Two gear stages meet on this intermediate axis, and both ratios need one gear here. All teeth are module 0.6, 20 degrees.

Measure from the lower bush's face. The motor's 18-tooth pinion covers 0 to 4.6 mm on 23.4 mm centres; this stage reduces by 3.33. The next wheel has 64 teeth and a profile shift of -0.15. It covers 5.5 to 11.5 mm on 24 mm centres, and this stage reduces by 4. A 9 mm hub on that second axis passes beside the first stage. The upper bush's face is at 12.2 mm.

The axle is a ground 4 mm pin that turns with the gear in both bushes. The axis runs at 900 rpm both ways and passes 0.2 N m, 0.41 at peak. It is greased and dry. Fifty thousand a year are needed.

The ratios fix the teeth: 3.33 x 18 = 60 for the wheel, and 64 / 4 = 16 for the pinion. I press both as one sintered piece, so no joint between them has to carry torque. The axle carries none either and is simply bonded in the 4 mm bore.

The wheel is 4.3 mm thick and 37.2 mm across the tips, which passes the neighbour's hub with 0.9 mm to spare. The pinion stands on it and is 7.5 mm long, so it overlaps the next wheel's 6 mm at both ends. The whole piece is 11.8 mm long in a gap of 12.2, which leaves 0.4 mm of end play.

The pinion has the mating shift of +0.15, which also keeps its 16 teeth from being undercut. Between tooth root and bore 2.1 mm of metal remains. At peak it carries 0.41 / 0.0048 = 85 N; with a form factor of 0.3 that gives 79 MPa, well within hardened sintered steel.

CAD program (FreeCAD, mm):

```python
"""First cluster. The lower bush's face lies at z = 4, and z points to the upper bush."""

import math
import FreeCAD as App
import Part
from FreeCAD import Vector

SIDES = (1, -1)
STAGES = [(0.6, 18, 60, 0), (0.6, 16, 64, 0.15), (1, 12, 48, 0.25)]  # module, pinion, wheel, the pinion's shift
BACKLASH = 0.12  # of the module, on each gear
WHEEL_LEVELS = [(4.2, 8.5), (9.5, 15.5), (16.5, 25.5)]
PINION_OVER = 0.5
AXLE_D = 4


def polar(r, angle):
    return Vector(r * math.cos(angle), r * math.sin(angle), 0)


def gear_outline(module, teeth, shift=0):
    """Involute teeth of 20 degrees, one of them on +x."""
    pitch, pressure = module * teeth / 2, math.radians(20)
    base, root, tip = pitch * math.cos(pressure), pitch + module * (shift - 1.25), pitch + module * (shift + 1)
    half = (math.pi / 2 + 2 * shift * math.tan(pressure) - BACKLASH) / teeth + math.tan(pressure) - pressure
    start = base if teeth < 30 else root  # a pinion's flanks are radial below the base circle
    step = 2 * math.pi / teeth

    def flank(r, side, tooth):
        roll = math.acos(min(base / r, 1))
        return polar(r, step * tooth + side * (half - math.tan(roll) + roll))

    arcs = [(0, 0.12, 0.35), (0.35, 0.65, 1)] if root < start else [(0, 0.45, 1)]  # shares of the flank's height
    edges = []
    for tooth in range(teeth):
        for side in SIDES:
            for arc in arcs:
                edges.append(Part.Arc(*[flank(start + (tip - start) * f, side, tooth) for f in arc]).toShape())
            if root < start:
                edges.append(Part.LineSegment(flank(root, side, tooth), flank(base, side, tooth)).toShape())
        edges.append(Part.Arc(flank(tip, -1, tooth), polar(tip, step * tooth), flank(tip, 1, tooth)).toShape())
        edges.append(Part.Arc(flank(root, 1, tooth), polar(root, step * (tooth + 0.5)), flank(root, -1, tooth + 1)).toShape())
    return Part.Face(Part.Wire(Part.sortEdges(edges)[0]))


def pinion_outline(stage):
    module, teeth, _, shift = STAGES[stage]
    return gear_outline(module, teeth, shift)


def wheel_outline(stage):
    module, _, teeth, shift = STAGES[stage]
    return gear_outline(module, teeth, -shift)


def raised(face, z0, z1):
    return face.translated(Vector(0, 0, z0)).extrude(Vector(0, 0, z1 - z0))


def cluster_levels(stage):
    """Where a cluster's wheel begins and ends, and where its pinion ends."""
    return (*WHEEL_LEVELS[stage], WHEEL_LEVELS[stage + 1][1] + PINION_OVER)


def make_first_cluster():
    low, step, top = cluster_levels(0)
    gear = raised(wheel_outline(0), low, step).fuse(raised(pinion_outline(1), step, top))
    return gear.cut(Part.makeCylinder(AXLE_D / 2, top))


result = make_first_cluster()
Part.show(result)
```
